A fitter turns this captive ring by hand, with up to 1.5 N·m, to draw a cable's plug into a receptacle; the pull reaches 320 N. Measured forward from the plug's rear shoulder, where a 19.2 mm clamp shell closes behind the ring, the plug has a 17.2 mm journal to 2.5 mm and a 19.2 mm collar to 4.9 mm, with a 0.4 mm flat and two opposite 58° notches down to 15.9 mm across, and the ring must go on from the rear. The receptacle's mouth stops at 4.9 mm and its flange at 15.6 mm; its right-hand, two-start thread has 6.35 mm lead, 17.45 mm crest, 15.7 mm root and grooves 1.35 mm wide at the root with 20° flanks, and detents 16.44 mm across expect 50° lugs centred at 12.5 mm, within 28 mm overall, V-0, 20,000 a year.

Two short lugs can pass the collar's notches; a full internal thread could not. I mould the ring in PA6-GF30 V-0 along its axis.

- **Lugs:** 16.2 mm across their tips, so they clear the thread's root and meet the detents by 0.12 mm. They have 0.1 mm of play on each flank.
- **Lip:** 2 mm thick with a 17.6 mm bore. It sits between collar and shell with 0.5 mm of end play, and overlaps the collar by 0.8 mm. Where the collar's notches and flat and the lip's windows leave least contact, about 16 mm², it bears 320 / 16 = 20 MPa.
- **Windows:** openings in the lip behind each lug let mould steel form the lugs' backs. Their sides lean 3°, because steel shuts on steel there.
- **Grip:** twelve ribs, 0.8 mm high on a 22.4 mm body, make 24 mm overall. The ring ends at 15 mm, short of the flange.

The part in FreeCAD (millimetres):

```python
"""Coupling ring."""

import math
import FreeCAD as App
import Part
from FreeCAD import Vector

DRAFT = 0.6
SLOPE = math.tan(math.radians(DRAFT))
RIB_W, RIB_H = 1.9, 0.8
PLAY = 0.2
JOURNAL_D = 17.2
COLLAR_D = 19.2
COLLAR_FROM = 2.5
THREAD_ROOT = 15.7
LEAD = 6.35
GROOVE_W = 1.35
FLANK = 20
RING_D, RING_FROM, RING_TO, RING_RIBS, RING_GRIP = 22.4, 0.3, 15, 12, 4.8
LUG_D, LUG_Z, LUG_ARC, LUG_PLAY = 16.2, 12.5, 50, 0.1
SHUT_OFF = 3  # lean of the windows' sides, where the mould's halves shut on each other


def polar(r, degrees):
    return r * math.cos(math.radians(degrees)), r * math.sin(math.radians(degrees))


def turned(body, degrees):
    return body.rotated(Vector(0, 0, 0), Vector(0, 0, 1), degrees)


def profile(points):
    """A closed wire through (radius, height) points in the XZ plane."""
    return Part.makePolygon([Vector(x, 0, z) for x, z in points + points[:1]])


def revolved(points, arc):
    """A solid turned about z from +x through arc degrees."""
    return Part.Face(profile(points)).revolve(Vector(0, 0, 0), Vector(0, 0, 1), arc)


def rim(body, radius, z):
    """The circular edges of a radius at height z."""
    return [
        e for e in body.Edges
        if isinstance(e.Curve, Part.Circle)
        and abs(e.Curve.Radius - radius) < 1e-4
        and abs(e.Curve.Center.z - z) < 1e-4
    ]


def drafted_bar(length, width, radius, z0, z1):
    """A bar with round corners along z, which narrows by the draft from z0 to z1."""
    x, y = length / 2 - radius, width / 2 - radius
    sections = []
    for z in (z0, z1):
        less = abs(z - z0) * SLOPE
        arcs = [
            Part.makeCircle(radius - less, Vector(cx, cy, z), Vector(0, 0, 1), 90 * i, 90 * (i + 1))
            for i, (cx, cy) in enumerate([(x, y), (-x, y), (-x, -y), (x, -y)])
        ]
        edges = []
        for i, arc in enumerate(arcs):
            edges.append(Part.makeLine(arcs[i - 1].Vertexes[-1].Point, arc.Vertexes[0].Point))
            edges.append(arc)
        sections.append(Part.Wire(edges))
    return Part.makeLoft(sections, True, True)


def helical(lead, z, arc, *sides):
    """A thread's form between two (radius, half width) sides, from height z on +x, rising through arc degrees."""
    (r0, w0), (r1, w1) = sides
    path = Part.makeHelix(lead, lead * arc / 360, r0)
    path.translate(Vector(0, 0, z))
    section = profile([(r0, z - w0), (r1, z - w1), (r1, z + w1), (r0, z + w0)])
    return Part.Wire(path).makePipeShell([section], True, True)


def thread_form(r0, r1, z, arc, play=0.0):
    """The coupling thread's groove between two radii."""
    return helical(LEAD, z, arc, *[(r, GROOVE_W / 2 + (r - THREAD_ROOT / 2) * math.tan(math.radians(FLANK)) - play) for r in (r0, r1)])


def lug_sector():
    """Bounds a lug and its window at the sides, and widens toward the ring's rear."""
    x, y = polar(RING_D, LUG_ARC / 2)
    sections = []
    for z in (0, RING_TO):
        more = (LUG_Z - z) * math.tan(math.radians(SHUT_OFF))
        tip = -more / math.sin(math.radians(LUG_ARC / 2))
        sections.append(Part.makePolygon([Vector(tip, 0, z), Vector(tip + x, -y, z), Vector(tip + x, y, z), Vector(tip, 0, z)]))
    return Part.makeLoft(sections, True, True)


r, bore, lip, lip_to = RING_D / 2, COLLAR_D / 2 + PLAY, JOURNAL_D / 2 + PLAY, COLLAR_FROM - PLAY
mouth, sector = bore + (RING_TO - lip_to) * SLOPE, lug_sector()
r_to = r - (RING_TO - RING_GRIP) * SLOPE

ring = revolved(
    [(lip, RING_FROM), (r - 0.2, RING_FROM), (r, RING_GRIP), (r_to, RING_TO), (mouth, RING_TO), (bore, lip_to), (lip, lip_to)],
    360,
)
ring = ring.makeFillet(0.8, rim(ring, r - 0.2, RING_FROM))
ring = ring.makeFillet(0.5, rim(ring, r_to, RING_TO))
ring = ring.makeFillet(0.3, rim(ring, mouth, RING_TO))

rib = drafted_bar(2 * RIB_H, RIB_W, 0.6, RING_GRIP, RING_TO - 0.6).translated(Vector(r, 0, 0))
ring = ring.multiFuse([turned(rib, 360 * i / RING_RIBS) for i in range(RING_RIBS)])

# two lugs; windows in the lip let the mould form their backs
window = revolved(
    [(lip - 1, RING_FROM), (mouth + (LUG_Z - RING_FROM) * SLOPE, RING_FROM), (mouth, LUG_Z), (lip - 1, LUG_Z)],
    2 * LUG_ARC,
)
window = turned(window, -LUG_ARC).common(sector)
lug = thread_form(LUG_D / 2, mouth + 0.3, LUG_Z - LEAD * LUG_ARC / 360, 2 * LUG_ARC, LUG_PLAY)
lug = turned(lug, -LUG_ARC).common(sector)
for angle in (0, 180):
    ring = ring.cut(turned(window, angle)).fuse(turned(lug, angle))

result = ring.removeSplitter()
Part.show(result)
```
